The elbow motor of a painting robot sits behind a round cap that is taken off for service. The joint between cap and casting must hold air at up to 1 kPa, in solvent mist, after many openings.

Sizes from the cap's axis:

- Casting: machined end face, about 152 outside, with a 120 bore.
- Cap: flat face 153 outside, with a spigot of 119.7 that enters the bore.
- Six M5 screws on a 133 circle, the first at 30°.

The seal is needed 120 times a year, plus spares for the rental fleet.

Solvent mist decides the material: fluororubber, cut from flat sheet with a knife. Two machined faces need no thick seal, so 1 mm is enough; tightened to 0.8 it is squeezed by a fifth.

I make it a full ring, not a cord in a groove. It then needs no groove in cap or casting, and the screws hold it in place while the cap is put on. The outside is 153, like the cap. The inside is 120.5, so it slips over the 119.7 spigot with 0.4 mm a side and isn't pinched in the bore. Six holes of 5.5 clear the M5 screws and leave 3.5 mm of rubber toward the inside, where the pressure is, and 7 mm toward the rim.

The part in OpenSCAD (millimetres):

```openscad
// Elbow gasket.

$fn = 192;

CLEAR = 5.5;  // M5 clearance
GASKET_T = 1;

ELBOW_D = 156;
ELBOW_OPENING = 116;
A3_CAP_RING = 133;

cap_d = ELBOW_D + 1;
outline = cap_d - 4;
opening = ELBOW_OPENING + 3.7 + 0.8;

module ring(d, count, start = 0) {
    for (k = [0 : count - 1])
        rotate(start + 360 * k / count)
            translate([d / 2, 0])
                children();
}

module gasket(outline, opening, d, t = GASKET_T) {
    linear_extrude(height = t)
        difference() {
            circle(d = outline);
            circle(d = opening);
            ring(A3_CAP_RING, 6, 30)
                circle(d = d);
        }
}

gasket(outline, opening, CLEAR);
```
